A standing display figure needs the bone of its thigh, between a locked knee and a hip joint.

- Knee and hip axes are 400 mm apart. The knee fork's base, flat over 26 × 36 mm, lies 29.5 mm above the knee axis. The hip stud's flange, 36 mm across, ends 40.5 mm below the hip axis. Both are stainless steel and joined permanently to this part; the stud's spigot will be made to suit.
- A push on the figure bends the part by 17 N m at its lower end, falling to 9 N m at the top. It may bend by no more than 0.2° over its length.
- Cables pass 14 mm from its axis.
- It is closed in under foam and skin for life, indoors.
- 600 a year.

The two joints leave 400 − 29.5 − 40.5 = 330 mm, so that is the length. Both ends are square and plain, for welding to the fork's base and the stud's flange.

Stiffness sets the section. With an average of 13 N m over 330 mm, a 25 × 2 mm stainless tube bends by 13,000 × 330 / (193,000 × 9,630) = 0.0023 rad, or 0.13°. A 20 × 2 mm tube would give 0.27° and miss the limit. Stress is no concern: 17,000 / 770 = 22 MPa. The 12.5 mm radius also stays clear of the cables at 14 mm.

Type 304 welds to its stainless neighbours without a filler change, and it won't rust where nobody can reach it. It is a stock tube sawn to length, with no holes or other machining.

The model, in CadQuery:

```python
"""Thigh tube. It stands upright with its lower end on z = 0, which is 29.5 above the knee axis. The table also sizes the figure's other tubes."""

import cadquery as cq

DECK = 130
LEG_X = 81
KNEE_Z = 640
HIP_Z = 1040
SHOULDER_X = 138
UPPER_ARM, FOREARM = 185, 190
FOOT_PLATE_Z = DECK + 10
FOOT_PLATE_T = 8
SPINE_TOP = 1415


class Kit:
    def __init__(self, tube, wall, t, reach, plate, flange_t):
        self.tube = tube
        self.wall = wall
        self.t = t
        self.reach = reach
        self.plate = plate
        self.flange_t = flange_t


LEG = Kit(tube=25, wall=2, t=3, reach=26.5, plate=3, flange_t=8)
ARM = Kit(tube=16, wall=1.5, t=2, reach=19.5, plate=3, flange_t=6)
WRIST = Kit(tube=16, wall=1.5, t=1.5, reach=11, plate=2, flange_t=5)
WAIST_Z = HIP_Z + LEG.tube / 2 + 2 * (LEG.reach + LEG.t)  # midway between the waist's two axes


def base_of(kit):
    """From a fork's axis to the outside of its base."""
    return kit.reach + kit.t


def seat_of(kit):
    """From a fork's axis to the end of the tube on whose stud it swivels."""
    return base_of(kit) + kit.plate + kit.flange_t


def ring(outside, bore, height):
    return cq.Workplane("XY").circle(outside / 2).circle(bore / 2).extrude(height)


SHOULDER_BAR_IN = 8
SPINE_FOOT = WAIST_Z + 2 * base_of(LEG)
TUBES = {"Shin tube": (LEG, KNEE_Z - base_of(LEG) - FOOT_PLATE_Z - FOOT_PLATE_T), "Thigh tube": (LEG, HIP_Z - seat_of(LEG) - KNEE_Z - base_of(LEG)),
         "Pelvis bar": (LEG, 2 * (LEG_X - seat_of(LEG))), "Spine": (LEG, SPINE_TOP - SPINE_FOOT), "Shoulder bar": (ARM, SHOULDER_X - seat_of(ARM) - SHOULDER_BAR_IN),
         "Upper arm tube": (ARM, UPPER_ARM - seat_of(ARM) - base_of(ARM)), "Forearm tube": (ARM, FOREARM - base_of(ARM) - seat_of(WRIST))}
name = "Thigh tube"

kit, length = TUBES[name]

result = ring(kit.tube, kit.tube - 2 * kit.wall, length)
```
